- Driving gear in the middle of a planetary stage, fixed in the end of an input hub. Heights are from the hub's end face.
- Hub, tempered steel, 22 mm outside: bore 13 mm to 20 deep, with a 1 mm chamfer at its mouth, then 11 mm to 30 deep. The gear must be centred there and never slip.
- Three planets: 27 teeth, module 0.9, 20°, spur, centres at radius 20.25, from 1.5 to 21.5 high. Backlash 0.03 mm a mesh.
- The carrier's floor is at 23.6.
- Peak torque 39.4 N·m; 1,620 N at each mesh.
- 3,000 rpm, 6,000 for short spells, greased.
- No flank grinding.
- One a gearbox, 1,500 a year.

The gear needs 18 teeth for that centre distance. Their root circle is 13.95 mm, so a 13 mm shank lies under it and the hob can run out over the shank.

I turn gear and shank in one from 16MnCr5, hob, case harden and tumble to polish the flanks, then grind the shank true to the teeth. At 13.03 mm it presses into the hub and centres the gear; I estimate 45 N·m at the loosest fit. That is close to 39.4, so an 8 mm knurled tail in the 11 mm bore bites in as a lock and needs no clocking.

Between shank and teeth is a 12.8 mm neck for the grinding wheel, with a 1 mm radius: 16 × 39,400 / (π × 12.8³) = 96 MPa. Teeth 22.5 mm long cover the planets at both ends.

CAD program (CadQuery, mm):

```python
"""Sun gear."""

import math
import cadquery as cq

LEAD = 0.5  # lead-in chamfers
SUN_PRESS = 0.03
MODULE, PRESSURE_ANGLE = 0.9, 20
SUN_TEETH = 18
THINNING = 0.015  # off each tooth
ROOT_R = 0.3
SUN_D = MODULE * (SUN_TEETH + 2)
SUN_W = 22.5
SHANK_D = 13
SHANK_L = 19
SUN_NECK_D, SUN_NECK_L, SUN_NECK_R = 12.8, 3, 1  # the grinding wheel's run-out, rounded into the teeth
KNURL_BORE, KNURL_L = 11, 8
KNURL_D = KNURL_BORE + SUN_PRESS  # drawn plain; the crests stand 0.15 higher


def polar(radius, degrees):
    return radius * math.cos(math.radians(degrees)), radius * math.sin(math.radians(degrees))


def tooth_flank(teeth, inner_d, outer_d, thinning, steps=6):
    """An involute flank from foot to tip: (radius, degrees from the tooth's middle)."""
    pitch_r, pressure = MODULE * teeth / 2, math.radians(PRESSURE_ANGLE)
    base_r = pitch_r * math.cos(pressure)
    at_base = (math.pi * MODULE / 2 - thinning) / (2 * pitch_r) + math.tan(pressure) - pressure
    first, last = (math.sqrt(max((d / 2 / base_r) ** 2 - 1, 0)) for d in (inner_d, outer_d))
    rolls = [first + (last - first) * k / steps for k in range(steps + 1)]
    return [(base_r * math.hypot(1, roll), math.degrees(at_base - roll + math.atan(roll))) for roll in rolls]


def gear_outline(teeth, outer_d, thinning, root_d, root_r):
    """A toothed disc with a tooth on +x, rounded where the flanks meet the circle root_d."""
    flank = tooth_flank(teeth, root_d, outer_d, thinning)
    (foot_r, foot), (_, tip), step = flank[0], flank[-1], 360 / teeth
    # The root rounding ends at round_r on the flank and at round_end on the root circle
    round_r = math.sqrt((root_d / 2 + root_r) ** 2 - root_r**2)
    round_end = foot + math.degrees(math.asin(root_r / (root_d / 2 + root_r)))

    outline = cq.Workplane("XY").moveTo(*polar(outer_d / 2, -tip))
    for k in range(teeth):
        middle, following = k * step, (k + 1) * step
        outline = (
            outline
            .threePointArc(polar(outer_d / 2, middle), polar(outer_d / 2, middle + tip))
            .spline([polar(r, middle + angle) for r, angle in flank[-2::-1]], includeCurrent=True)
            .lineTo(*polar(round_r, middle + foot))  # radial below the base circle
            .tangentArcPoint(polar(root_d / 2, middle + round_end), relative=False)
            .threePointArc(polar(root_d / 2, middle + step / 2), polar(root_d / 2, following - round_end))
            .tangentArcPoint(polar(round_r, following - foot), relative=False)
            .lineTo(*polar(foot_r, following - foot))
            .spline([polar(r, following - angle) for r, angle in flank[1:]], includeCurrent=True)
        )
    return outline.close()


def spur_outline(teeth):
    return gear_outline(teeth, MODULE * (teeth + 2), THINNING, MODULE * (teeth - 2.5), ROOT_R)


seat_d, end_z = SHANK_D + SUN_PRESS, -SHANK_L - KNURL_L
sun = (
    cq.Workplane("XZ")
    .moveTo(0, end_z)
    .lineTo(KNURL_D / 2 - LEAD, end_z)
    .lineTo(KNURL_D / 2, end_z + LEAD)
    .lineTo(KNURL_D / 2, -SHANK_L)
    .lineTo(seat_d / 2 - LEAD, -SHANK_L)
    .lineTo(seat_d / 2, -SHANK_L + LEAD)
    .lineTo(seat_d / 2, -SUN_NECK_L)
    .lineTo(SUN_NECK_D / 2, LEAD - SUN_NECK_L)
    .lineTo(SUN_NECK_D / 2, -SUN_NECK_R)
    .tangentArcPoint((SUN_NECK_D / 2 + SUN_NECK_R, 0), relative=False)
    .lineTo(SUN_D / 2 - LEAD, 0)
    .lineTo(SUN_D / 2, LEAD)
    .lineTo(SUN_D / 2, SUN_W - LEAD)
    .lineTo(SUN_D / 2 - LEAD, SUN_W)
    .lineTo(0, SUN_W)
    .close()
    .revolve(360, (0, 0, 0), (0, 1, 0))
)
# The shank lies under the root circle, so the hob runs out over it
sun = sun.intersect(spur_outline(SUN_TEETH).extrude(SUN_W - end_z, both=True))

result = sun
```
